Two of these lie fore and aft under the dirty-water tank of a floor scrubber. Each fills the 528 mm between two cross tubes, which are 30 mm square, and is fixed to both. Its top must be flush with theirs, because the tank's flat floor lies across the runners and the rear tube, and a flat shelf across the runners and the front one.

With the tank full, one runner carries up to 550 N, spread along its length. Another tank lies below: its top is 32 mm under the upper tank's floor, and the runner may not touch it.

One M6 screw comes down through the tank's floor on the runner's centre line, 483 mm from the rear end. Nobody can reach underneath with a spanner. Expect splashes of detergent. We need 600 a year.

With only 32 mm between the tanks, I use the same 30 mm square tube as the cross members. Their tops are flush without packing, and 2 mm stays free below.

With a 3 mm wall, 550 N spread over 528 mm gives a bending moment of 36 N m and a stress of 15 MPa. The tube sags by about 0.13 mm, so it stays clear of the lower tank even on a jolt.

The ends are sawn square and butt against the cross tubes' sides for welding. The screw needs a thread that works from above, so a 9 mm hole through the top wall takes a rivet nut, with a flush head so that the tank's floor still lies flat. It is 45 mm from the front end, where the bending is about a third of that at mid-span.

S235 tube welds well, and powder coating after welding keeps the detergent off it.

The part in OpenSCAD (millimetres):

```openscad
// Runner. Its rear end lies at z = 0 and its front end at +z; +y is up.

$fn = 96;
eps = 0.01;

TUBE = 30;
TUBE_WALL = 3;
POST_Y = [-300, 258];
DIRTY_FRONT = 185;
TANK_SCREW_Y = DIRTY_FRONT + 13;
RUNNER_LENGTH = POST_Y[1] - POST_Y[0] - TUBE;
RIVET_NUT_D = 9;

module rounded_rectangle(width, height, radius) {
    offset(r = radius)
        square([width - 2 * radius, height - 2 * radius], center = true);
}

// Along z, with holes for rivet nuts through one wall.
module box_tube(width, height, length, nuts = []) {
    difference() {
        linear_extrude(length)
            difference() {
                rounded_rectangle(width, height, TUBE_WALL + 1);
                rounded_rectangle(width - 2 * TUBE_WALL, height - 2 * TUBE_WALL, 1);
            }
        for (z = nuts)
            translate([0, height / 2 + eps, z])
                rotate([90, 0, 0])
                    cylinder(d = RIVET_NUT_D, h = TUBE_WALL + 2 * eps);
    }
}

box_tube(TUBE, TUBE, RUNNER_LENGTH, [TANK_SCREW_Y - POST_Y[0] - TUBE / 2]);
```
